This part keeps corrosive vapour from a solenoid valve's coil but lets the magnetic field through.

- Datum: the valve body's top face. Seal there over a 20 x 1.5 mm O-ring in a groove of 23.8 mm outside diameter.
- Inside, two spring rims and their spacers, 20 mm across, reach 15.45 mm. A 19.8 mm wave washer needs 1 mm above.
- The plunger, 9.2 mm across, needs 0.4 mm of air all round. Its 13 mm collar must stop at 17.95 mm.
- A pole, 9.95 mm across, enters from above. Its O-ring, 10.7 mm across in the pole's groove before it enters, seals at 39 to 42 mm. Its step must stop at 46 mm.
- Outside, a steel flux washer with an 11.8 mm bore rests at 19.8 mm and takes the upward load. A 25.9 mm bore surrounds the lower end.
- Proof pressure is 45 bar.
- Grease is barred.
- Quantity: 3,000 a year.

Any steel between coil and plunger must be non-magnetic, or the flux would bypass the plunger. 316L is that, and it suits the vapour. I turn tube and flange from one bar, which avoids a welded joint in the pressure wall, and electropolish it.

The tube has a 10 mm bore and a 0.8 mm wall. Hoop stress at proof is 4.5 × 5/0.8 = 28 MPa. A thicker wall would widen the magnetic gap.

The flange is bored to 20.1 mm, which centres the spring rims. Cut in one chucking with the 10 mm bore, it keeps the plunger's air even. A step at 16.45 mm holds the wave washer down, and the ceiling at 17.95 mm stops the collar.

At proof, gas lifts the flange with 4.5 × 366 = 1.65 kN. Its flat top passes this to the flux washer.

The upper mouth tapers out to 10.9 mm, so the pole's 10.7 mm O-ring enters without being cut.

The model, in OpenSCAD:

```openscad
// Sleeve.

$fn = 96;

EDGE = 0.2;  // edge break
PLAY = 0.1;  // on the diameters of the valve's stack
NOZZLE_H = 3.6;
TIP_BITE = 0.05;
HOLDER_HEAD = 3;
SHIM_T = 0.3;
// two leaves carry the plunger, which touches nothing
LEAF_D = 20;
LEAF_T = 0.3;
ROOM_D = 17.4;
SPACER_L = 8;
RIM_WAVE_H = 1;
BOSS_L = 1;
COLLAR_L = 1.2;
STROKE = 0.3;
FLANGE_D = 25.8;
FLANGE_H = 19.8;
SLEEVE_D = 11.6;
SLEEVE_BORE = 10;
SLEEVE_H = 46;
TIP_SEAT_Z = NOZZLE_H - TIP_BITE;
LEAF_Z = TIP_SEAT_Z + HOLDER_HEAD + SHIM_T;
PLUNGER_Z = LEAF_Z + SPACER_L + 2 * LEAF_T;
CEILING_Z = PLUNGER_Z + BOSS_L + COLLAR_L + STROKE;

STEP_Z = PLUNGER_Z + RIM_WAVE_H;
SEAT_R = (LEAF_D + PLAY) / 2;

// (radius, z) corners
SLEEVE_OUT = [
    [FLANGE_D / 2, 0],
    [FLANGE_D / 2, FLANGE_H - 0.3],
    [FLANGE_D / 2 - 0.3, FLANGE_H],
    [SLEEVE_D / 2, FLANGE_H],
    [SLEEVE_D / 2, SLEEVE_H]
];
// 15 degrees, for the pole's O-ring
SLEEVE_MOUTH = [
    [SLEEVE_BORE / 2 + 0.45, SLEEVE_H],
    [SLEEVE_BORE / 2, SLEEVE_H - 1.7]
];
SLEEVE_ROOM = [
    [SLEEVE_BORE / 2, CEILING_Z + 0.3],
    [SLEEVE_BORE / 2 + 0.3, CEILING_Z],
    [ROOM_D / 2, CEILING_Z],
    [ROOM_D / 2, STEP_Z],
    [SEAT_R, STEP_Z],
    [SEAT_R, 0.5],
    [SEAT_R + EDGE, 0]
];

module sleeve() {
    rotate_extrude()
        polygon(concat(SLEEVE_OUT, SLEEVE_MOUTH, SLEEVE_ROOM));
}

sleeve();
```
